A tracked robot carries a 15 kg battery on the floor of its aluminium hull. Four identical pieces hold it in place: one in front, one behind, and one at each side under the feet of two hold-down straps.

- The battery is 160 mm long, 330 mm wide and 205 mm high. All its edges are rounded to 5 mm.
- Strap feet are 30 mm wide and 3 mm thick. Their M5 screws stand 183 mm from the battery's centreline and 30 mm either side of its middle.
- At the sides, the room lies between 169 and 215 mm from that centreline. The straps are folded to suit the piece's height.
- The piece must add no hole to the 4 mm floor, because the robot drives over wet, gritty ground.
- A drop off a kerb counts as 3 g: 440 N against one end piece, or 110 N of pull in each of the straps' four legs. A leg pulls 15.5 mm inside its screw and the foot's end bears 10 mm outside it, so the screw carries about 280 N.
- 200 pieces a year.

The piece has to be a stop in two places and a threaded foot in two others, so I make one bar do both. It is sawn from 20 × 12 mm flat bar of 6061-T6, 100 mm long, and welded to the floor. Nothing then passes through the floor.

The height of 12 mm comes from the battery. Its lowest 5 mm is rounded, so 7 mm of flat side still meets the bar. The end bars are welded along their far side and their ends only: a 4 mm fillet on the battery's side would touch its rounded edge before the bar does.

Two M5 threads, 60 mm apart, run through the full 12 mm. A 12 mm screw through the 3 mm strap engages 9 mm, where the floor alone would offer 4 mm and a leak. The straps' outer edges lie 45 mm from the middle, which leaves 5 mm of bar beyond them at each end.

The end bars don't use their threads. Drilling all four alike keeps one drawing and one stack of parts.

CAD program (build123d, mm):

```python
"""Floor rail."""

from types import SimpleNamespace as Sizes
from build123d import *

PITCH = {2.5: 0.45, 3: 0.5, 4: 0.7, 5: 0.8, 6: 1, 8: 1.25, 10: 1, 16: 1.5}  # M10 and M16 are fine
RAIL_W = 20
RAIL_H = 12
FLOOR_RAIL_L = 100
STRAP_X = 30
DOWN = (Align.CENTER, Align.CENTER, Align.MAX)
HOLE_TABLE = []  # each hole as it is drawn, for the drilling lists


def plunge(places, d, depth, above=0):
    with Locations(*[p * Pos(0, 0, above) for p in places]):
        Cylinder(d / 2, depth + above, align=DOWN, mode=Mode.SUBTRACT)


def bore(places, d, depth, above=0, **more):
    plunge(places, d, depth, above)
    HOLE_TABLE.extend(Sizes(**{"place": p * Pos(0, 0, above), "d": d, "depth": depth + above, "tap": 0, "sink": 0, "flat": False, **more}) for p in places)


def tapped(places, m, depth, through=False, under=3):
    """Threads; a blind one has so many pitches of tap drill under it."""
    plunge(places, m, depth)
    bore(places, round(m - PITCH[m] + 0.01, 1), depth + (0 if through else under * PITCH[m]), tap=m, thread=depth)


SIDES = {-1: "right", 1: "left"}

with BuildPart() as rail:  # two take the straps' screws, and two stop the battery fore and aft
    Box(FLOOR_RAIL_L, RAIL_W, RAIL_H, align=DOWN)
    tapped([Pos(s * STRAP_X, 0, 0) for s in SIDES], 5, RAIL_H, through=True)

result = rail.part
```
